On a film machine, a compression spring pushes a 28 mm washer along each reel shaft. Something has to hold that washer in place, and the operator must be able to take it off and refit it with one hand, without tools, at every change of roll.

The shaft is 12 mm in diameter, smooth and nickel plated, with no groove or thread at this end. Beyond the washer 12.5 mm of it is free. The spring pushes with 8 N. The holder turns with neither reel nor film, and its place along the shaft sets the brake on the reel, so it should stay wherever it is put.

Each machine has two shafts, for 4,000 of these a year. Kitchen air, occasional splashes.

A smooth shaft and a free choice of position point to something that grips by itself. I use a coil of 1.6 mm stainless spring wire (301) with two finger legs.

The coil has 2.2 turns and is 11.6 mm inside, 0.4 mm under the shaft. The legs are 24 mm long and stand 67° apart. Pinching them unwinds the coil and opens it.

Opening it to 12 mm turns the ends by 0.4 rad over 91 mm of wire. That takes 190,000 × 0.32 × 0.4 / 91 = 270 N·mm, or about 9 N at 30 mm from the shaft. The bending stress is about 680 MPa, moderate for this wire.

Both legs end in turned-back eyes, so no cut end points outwards. But the 6 mm tails stop about 28 mm from the shaft's axis, under a finger that pinches at 30 mm. The program leaves these ends square: they must be deburred and rounded to at least 0.4 mm before the clip is used. The eyes turn away from the washer, and the whole clip takes 11.7 mm of the shaft. Its hold against 8 N is to be tested.

CAD program (FreeCAD, mm):

```python
"""Squeeze clip."""

from math import cos, radians, sin, sqrt
import FreeCAD as App
import Part
from FreeCAD import Vector

BACK = Vector(0, 1, 0)
CLIP_WIRE, CLIP_R, CLIP_PITCH, CLIP_WRAP, CLIP_BEND, CLIP_LEG, CLIP_TAIL = 1.6, 6.6, 1.7, 787, 3.2, 24, 6


def polar(r, angle):
    return r * cos(radians(angle)), r * sin(radians(angle))


def sweep(path, origin, normal, frenet=False):
    profile = Part.Wire([Part.Circle(origin, normal, CLIP_WIRE / 2).toShape()])
    return path.makePipeShell([profile], True, frenet)


rise = CLIP_PITCH * CLIP_WRAP / 360
coil = Part.Wire(Part.makeHelix(CLIP_PITCH, rise, CLIP_R))
result = sweep(coil, Vector(CLIP_R, 0, 0), BACK, True)

for z, angle, s in ((0, 0, -1), (rise, CLIP_WRAP, 1)):  # two finger legs with eyes
    end = Vector(*polar(CLIP_R, angle), z)
    out, side = Vector(*polar(1, angle), 0), Vector(*polar(s, angle + 90), 0)
    knee = end + (out + side) * CLIP_BEND
    tip = knee + out * CLIP_LEG
    turn = tip + Vector(0, 0, 2 * CLIP_BEND)
    knee_mid = end + out * CLIP_BEND + (side - out) * (CLIP_BEND / sqrt(2))
    turn_mid = tip + (out + Vector(0, 0, 1)) * CLIP_BEND
    path = Part.Wire(
        [
            Part.Arc(end, knee_mid, knee).toShape(),
            Part.LineSegment(knee, tip).toShape(),
            Part.Arc(tip, turn_mid, turn).toShape(),
            Part.LineSegment(turn, turn - out * CLIP_TAIL).toShape(),
        ]
    )
    leg = sweep(path, end, side)
    result = result.fuse(leg)

result = result.removeSplitter()
Part.show(result)
```
